A model airplane's wing has a carbon tube in each panel. This part joins the two at the centre.

- Tubes: 3.0 mm outside, 2.0 mm bore; section modulus 2.1 mm³.
- Each tube rises 5° outward and starts 3 mm from the centre. They are glued to the joiner.
- Bending moment at the centre: 0.74 N·m, in a pull-out at six times the weight.
- The joint must not be weaker than the tubes.
- Room: a channel up to 5 mm wide and 5 mm deep, 80 mm long.
- Indoor and outdoor use, some damp.
- 20,000 pieces a year.

A wire inside the tubes could be only 2 mm thick, with a section modulus of 0.79 mm³. A sleeve outside them does far better in the same channel: 3.9 mm with a 0.4 mm wall has 3.5 mm³, more than the tubes' 2.1. The stress is 740 / 3.5 = 210 MPa, low for hard-drawn stainless tube, which also stands damp.

The larger section alone does not make the joint as strong as the tubes, for carbon stands more stress than most steel. A pultruded tube breaks at about 1,500 MPa in bending, here at 2.1 × 1,500 = 3,150 N·mm, or 3.2 N·m. So the joiner must be of full-hard 301, which yields at 965 MPa or more: 3.5 × 965 = 3,380 N·mm, or 3.4 N·m. Half-hard, which yields at about 760 MPa, it would be weaker than the tubes: 3.5 × 760 = 2,660 N·mm, or 2.7 N·m.

The 3.1 mm bore leaves 0.05 mm all round for glue. Each leg is 35 mm long, so a tube goes in 32 mm, more than ten diameters.

One bend of 10° sets the dihedral of both panels. At 25 mm radius it ends 2.2 mm from the centre, before the tubes begin at 3 mm, so they lie only in straight bore.

The part in CadQuery (millimetres):

```python
"""Spar joiner. Hard-drawn tube, as strong in bending as the carbon tubes that are glued into it."""

import math
import cadquery as cq

DIHEDRAL = 5
JOINER_D, JOINER_WALL, JOINER_LEG, JOINER_R = 3.9, 0.4, 35, 25  # a sleeve round both spar tubes
SLOPE = math.tan(math.radians(DIHEDRAL))

# the bend is tangent to both legs
bend_x = JOINER_R * math.sin(math.radians(DIHEDRAL))
bend_z = JOINER_R / math.cos(math.radians(DIHEDRAL)) - JOINER_R

path = (
    cq.Workplane("XZ")
    .moveTo(-JOINER_LEG, JOINER_LEG * SLOPE)
    .lineTo(-bend_x, bend_x * SLOPE)
    .threePointArc((0, bend_z), (bend_x, bend_x * SLOPE))
    .lineTo(JOINER_LEG, JOINER_LEG * SLOPE)
)

end = cq.Plane(
    origin=(-JOINER_LEG, 0, JOINER_LEG * SLOPE),
    xDir=(0, 1, 0),
    normal=(1, 0, -SLOPE),
)
wire = (
    cq.Workplane(end)
    .circle(JOINER_D / 2)
    .circle(JOINER_D / 2 - JOINER_WALL)
    .sweep(path)
)

result = wire
```
